Each side of our disinfection robot has a recess with two UV-C tubes, 26 mm across and 437 mm long, standing upright. Design the recess; we need 300 a year. It should throw back the light that leaves the tubes inward.

The datum is the middle of the cabinet's window, on the sheet's inner face.
- Window: 168 wide and 475 mm high.
- Fixing: six M3 studs point inward, in two columns 190 mm apart, with 220 mm between rows.
- Tubes: axes 34 mm either side of the middle and 28.5 mm deep. Their holders have M16 threads and seat 474 mm apart, facing each other.
- Wire guards: each tube's guard needs four M3 threads at the back, 18 mm either side of the tube's axis and 181 mm above and below the middle.
- The robot's frame begins 68 mm deep.

It is wiped with peroxide and hypochlorous acid.

Polished stainless 304 is the compromise here. Aluminium reflects UV-C better, but the cleaning agents would dull it.

One blank of 1 mm sheet makes the whole recess with six bends: two side walls, two flanges and two ends. The recess is 60 mm deep, so 18 mm stay behind the tubes for the guards' feet, and about 7 mm to the frame. The side walls lean out by 10°, from 144 mm at the back to 166 mm at the mouth, and turn light outward that would otherwise cross the recess.

The ends stand square, because the holders must face each other; each has two 16.2 mm holes. Side flanges of 21 mm lie against the cabinet and carry six 3.4 mm holes for the studs.

A thread in 1 mm sheet would strip, so the back has eight drilled 4.2 mm holes for clinch nuts. The guards can then be unscrewed from outside.

The model, in CadQuery:

```python
"""Lamp pan. Mirror side up; the origin lies in the middle of the window, on the flanges."""

import math
import cadquery as cq

HEAVY = 3  # through holes are cut twice this far to either side of their plane
CLEAR = {2: 2.4, 3: 3.4, 4: 4.5, 5: 5.5, 6: 6.6, 8: 9}  # clearance holes, ISO 273
CLINCH = {3: 4.2, 4: 5.4, 5: 6.4, 6: 8.7}  # holes for clinch nuts and standoffs, which give sheet its threads
SEAM = 0.5
WINDOW = (166, 474)
FRAME_STUDS = (190, 220)
PAN_T, PAN_DEPTH, PAN_BACK, PAN_FLANGE = 1, 60, 144, 21
TUBE_STEP = 68
TUBE_DEPTH = 28.5
GUARD_STEP = 193
GUARD_BOLT = (18, 12)


def tan(degrees):
    return math.tan(math.radians(degrees))


def grid(dx, dy):
    """The four corners of a hole pattern."""
    return [(i * dx / 2, j * dy / 2) for i in (-1, 1) for j in (-1, 1)]


def panel(plane, points, t):
    """A flat of sheet under the plane."""
    return cq.Workplane(plane).polyline(points).close().extrude(-t)


def fold(plane, a, b, angle, t):
    """A bend on the edge a to b of the flat under the plane, which lies to the edge's left; a positive angle bends down. Gives the bend and the next flat's plane, with y away from the bend."""
    a, b, up = plane.toWorldCoords(a), plane.toWorldCoords(b), plane.zDir
    along = (b - a).normalized()
    side = along.cross(up)
    length = (b - a).Length
    height = -2 * t if angle > 0 else t  # of the bend's axis over the plane
    bend = (
        cq.Workplane(cq.Plane(origin=a, xDir=along, normal=side))
        .polyline([(0, 0), (length, 0), (length, -t), (0, -t)])
        .close()
        .revolve(abs(angle), (0, height), (math.copysign(length, angle), height))
    )
    turned = up * math.cos(math.radians(angle)) + side * math.sin(math.radians(angle))
    origin = (a + b) * 0.5 + (up - turned) * height
    return bend, cq.Plane(origin=origin, xDir=a - b, normal=turned)


def holes(plane, points, d):
    """Cutters for holes through the sheet at the plane."""
    return cq.Workplane(plane).pushPoints(points).circle(d / 2).extrude(2 * HEAVY, both=True)


GUARD_BOLT_AT = grid(2 * GUARD_BOLT[0], 2 * (GUARD_STEP - GUARD_BOLT[1]))

t, half = PAN_T, WINDOW[1] / 2
spread = (WINDOW[0] - PAN_BACK) / 2
lean = math.degrees(math.atan2(PAN_DEPTH, spread))
inner, outer = t * tan(lean / 2), 2 * t * tan(lean / 2)
wide, long = PAN_BACK / 2 - inner, half - t
run, rise = math.hypot(PAN_DEPTH, spread) - inner - outer, PAN_DEPTH - t
front = cq.Plane.XY()
back = cq.Plane.XY(origin=(0, 0, -PAN_DEPTH))

pan = panel(back, [(-wide, -long), (wide, -long), (wide, long), (-wide, long)], t)
for s in (-1, 1):
    wall_bend, wall = fold(back, (s * wide, -s * (long - t)), (s * wide, s * (long - t)), -lean, t)
    pan = pan.union(wall_bend).union(
        panel(wall, [(t - long, 0), (long - t, 0), (half + t, 3 * t), (half + t, run), (-half - t, run), (-half - t, 3 * t)], t)
    )
    lip_bend, lip = fold(wall, (half + t, run), (-half - t, run), lean, t)
    pan = pan.union(lip_bend).union(
        panel(lip, [(-half - t, 0), (half + t, 0), (half + t, PAN_FLANGE), (-half - t, PAN_FLANGE)], t)
    )
    end_bend, end = fold(back, (s * (wide - t), s * long), (-s * (wide - t), s * long), -90, t)
    pan = pan.union(end_bend).union(
        panel(end, [(t - wide, 0), (wide - t, 0), (WINDOW[0] / 2 - SEAM, rise), (SEAM - WINDOW[0] / 2, rise)], t)
    )
    pan = pan.cut(holes(end, [(u * TUBE_STEP / 2, rise - TUBE_DEPTH) for u in (-1, 1)], 16.2))

pan = pan.cut(holes(front, [(u * FRAME_STUDS[0] / 2, k * FRAME_STUDS[1]) for u in (-1, 1) for k in (-1, 0, 1)], CLEAR[3]))
pan = pan.cut(holes(back, [(u * TUBE_STEP / 2 + x, y) for u in (-1, 1) for x, y in GUARD_BOLT_AT], CLINCH[3]))

result = pan
```
